This screw cap seals a disposable culture flask against leaks while letting it breathe through a polyethylene filter disc, 19 mm across and 0.15 mm thick, with at least 50 mm² of open vent and no path round the disc. All depths are from the rim of the polystyrene neck, which is 32 mm outside and 29.5 mm inside, narrows to 29 ±0.08 mm at 4 mm, has a one-start right-hand thread of 3 mm pitch and 34.1 mm crests from 2 to 8 mm, and spreads into a foot that comes as near as 20.4 mm. Gloved fingers close it with about 1 N·m; the neck is wiped with ethanol and crazes if stretched by more than 0.2%; use is at 4 to 60 °C after gamma sterilising, and 1,000,000 are made a year.

The seal must be tight without stretching the neck. A rigid plug with 0.22 mm of interference would strain it by 0.22 / 29 = 0.76%, far too much. So the cap is HDPE, injection moulded, with a folded inner skirt 10 mm deep whose outer wall, 0.8 to 1 mm thick, is the plug. It measures 29.22 ±0.08 mm where it meets the 29 ±0.08 mm bore, so the interference runs from 0.06 to 0.38 mm. The strain left in the neck is to be tested, with the widest plug in the narrowest bore.

The roof, 1.5 mm thick, lands on the rim as the stop. The skirt ends 20 mm below the rim, 0.4 mm short of the foot. Above the thread the bore is 32.4 mm, no wider than the thread's crests, so the mould's core unscrews freely.

Six holes of 3.6 mm give 61 mm² of vent. Round them, on the inside, runs a bead of 17.4 mm mean diameter to which the disc is heat-sealed, polyethylene to polyethylene.

Seventy-two ribs give gloved fingers their grip. The gate's pip sits in a dimple at the centre.

CAD program (CadQuery, mm):

```python
"""Cap, with its open end down at z = 0; the neck's rim, from which depths are given, is at ROOF_Z."""

import cadquery as cq
from math import radians, tan

WALL = 1.5
NECK_D, MOUTH_R = 32, 0.3
BORE, BORE_DRAFT, LEAD_L = NECK_D - 2 * WALL, 0.6, 4  # the mouth leads in to the bore, where the plug seals
THREAD_D, PITCH, TURNS, THREAD_START = 34.3, 3, 2, 2  # round form, 1 deep; mean of the neck's 34.1 and the cap's 34.5
THREAD_END = THREAD_START + TURNS * PITCH  # below the rim
CAP_D, CAP_H, CAP_R, CAP_DRAFT = 37.8, 21.5, 2.5, 1
BAND_D, BAND_H = 39.2, 1.8
GRIPS, GRIP_D, GRIP_TOP, GRIP_DRAFT = 72, 1.3, 18.5, 0.6
RECESS_D, PLATFORM_D, PLATFORM_DROP, BLEND_R = 27.6, 21.6, 2.5, 0.6
ROOF, SKIRT_LEAD = 1.5, 0.4  # the roof lands on the neck's rim: the stop, and a second seal
CREST_D, RUN_OUT = 32.4, 1  # the thread runs out into a bore no wider than its crests, so the core unscrews freely
FOLD_DEPTH, FOLD_WALL, FOLD_DRAFT, FOLD_R = 10, 1.2, 1.5, 1.2  # folded inner skirt, deep so that the plug is supple
PLUG_D, PLUG_LAND, PLUG_LEAD = BORE + 0.22, 0.4, 4  # the seal: the plug's thin wall gives, and spares the brittle neck
VENTS, VENT_D, VENT_CIRCLE, VENT_TURN, VENT_R = 6, 3.6, 12, 50, 0.5
DIMPLE_D, DIMPLE_H, PIP_D = 2.6, 0.3, 0.8  # the gate leaves a pip in a dimple
MEMBRANE_D = 19
MEMBRANE_PLAY = 0.25
BEAD_D, BEAD_W, BEAD_H = 17.4, 1.2, 0.2  # the membrane is sealed to this ring, drawn as the hot tool flattens it
ROOF_Z = CAP_H - ROOF
SEAT_Z = CAP_H - PLATFORM_DROP - FOLD_WALL


def slope(degrees):
    return tan(radians(degrees))


def corners(x0, x1, y0, y1):
    """Selects the corners of a profile that lie in a range."""
    return cq.selectors.BoxSelector((x0 - 0.1, y0 - 0.1, -1), (x1 + 0.1, y1 + 0.1, 1))


def ring(z, diameter, root, tip, height):
    """A round rib on the plane at z, which narrows from root to tip."""
    r = diameter / 2
    return (
        cq.Workplane("XZ", origin=(0, 0, z))
        .polyline([(r - root / 2, 0), (r + root / 2, 0), (r + tip / 2, height), (r - tip / 2, height)])
        .close()
        .revolve(360, (0, 0, 0), (0, 1, 0))
    )


def cap_room():
    """The inside of the cap: threaded skirt, roof, plug and the membrane's seat."""
    tip, land = CAP_H - FOLD_DEPTH - FOLD_WALL, ROOF_Z - LEAD_L - PLUG_LAND
    seat = MEMBRANE_D / 2 + MEMBRANE_PLAY
    plug = PLUG_D / 2 - PLUG_LAND * slope(BORE_DRAFT)
    half = (
        cq.Sketch()
        .polygon([
            (0, 0), (THREAD_D / 2 + SKIRT_LEAD, 0), (THREAD_D / 2, ROOF_Z - THREAD_END), (THREAD_D / 2, ROOF_Z - THREAD_START),
            (CREST_D / 2, ROOF_Z - THREAD_START + RUN_OUT), (CREST_D / 2, ROOF_Z),
            (PLUG_D / 2 + LEAD_L * slope(BORE_DRAFT), ROOF_Z), (plug, land), (plug - (land - tip) * slope(PLUG_LEAD), tip),
            (seat + (SEAT_Z - tip) * slope(FOLD_DRAFT), tip), (seat, SEAT_Z), (0, SEAT_Z), (0, 0),
        ])
        .vertices(corners(0, CAP_D / 2, tip, tip)).fillet(FOLD_R)
        .reset()
        .vertices(corners(0, CAP_D / 2, ROOF_Z, ROOF_Z)).fillet(MOUTH_R)
        .reset()
    )
    room = cq.Workplane("XZ").placeSketch(half).revolve(360, (0, 0, 0), (0, 1, 0))
    return room.cut(ring(SEAT_Z, BEAD_D, BEAD_W, BEAD_W - 2 * BEAD_H, -BEAD_H))


def grip_rib():
    height = GRIP_TOP - BAND_H / 2
    return (
        cq.Workplane(obj=cq.Solid.makeCone(GRIP_D / 2, GRIP_D / 2 - height * slope(GRIP_DRAFT), height))
        .faces(">Z").edges().fillet(GRIP_D / 3)
        .rotate((0, 0, 0), (0, 1, 0), -CAP_DRAFT)
        .translate((CAP_D / 2, 0, BAND_H / 2))
    )


platform, fold = CAP_H - PLATFORM_DROP, CAP_H - FOLD_DEPTH
half = (
    cq.Sketch()
    .polygon([
        (0, 0), (BAND_D / 2, 0), (BAND_D / 2 - BAND_H * slope(CAP_DRAFT), BAND_H), (CAP_D / 2, BAND_H),
        (CAP_D / 2 - (CAP_H - BAND_H) * slope(CAP_DRAFT), CAP_H), (RECESS_D / 2, CAP_H),
        (RECESS_D / 2 - FOLD_DEPTH * slope(FOLD_DRAFT), fold),
        (PLATFORM_D / 2 + (platform - fold) * slope(FOLD_DRAFT), fold),
        (PLATFORM_D / 2, platform), (0, platform), (0, 0),
    ])
    .vertices(corners(RECESS_D / 2 + 1, CAP_D / 2, CAP_H, CAP_H)).fillet(CAP_R)
    .reset()
    .vertices(corners(PLATFORM_D / 2, RECESS_D / 2, platform, CAP_H)).fillet(BLEND_R)
    .reset()
    .vertices(corners(0, CAP_D / 2, fold, fold)).fillet(FOLD_R)
    .reset()
)
rib = grip_rib().val()
ribs = cq.Workplane("XY").polarArray(0, 0, 360, GRIPS).eachpoint(lambda loc: rib.moved(loc))
cap = (
    cq.Workplane("XZ")
    .placeSketch(half)
    .revolve(360, (0, 0, 0), (0, 1, 0))
    .union(ribs)
    .cut(cap_room())
)

# vent holes round a dimple
vents = (
    cq.Workplane("XY", origin=(0, 0, SEAT_Z))
    .polarArray(VENT_CIRCLE / 2, VENT_TURN, 360, VENTS)
    .circle(VENT_D / 2)
    .extrude(FOLD_WALL)
)
cap = (
    cap.cut(vents)
    .edges("%CIRCLE")
    .filter(lambda e: abs(e.radius() - VENT_D / 2) < 1e-3 and abs(e.Center().z - platform) < 1e-3)
    .fillet(VENT_R)
)
dimple = cq.Solid.makeCone(DIMPLE_D / 2 - DIMPLE_H, DIMPLE_D / 2, DIMPLE_H, cq.Vector(0, 0, platform - DIMPLE_H))
pip = cq.Workplane("XY", origin=(0, 0, platform - DIMPLE_H)).circle(PIP_D / 2).extrude(DIMPLE_H)

result = cap.cut(cq.Workplane(obj=dimple)).union(pip)
```
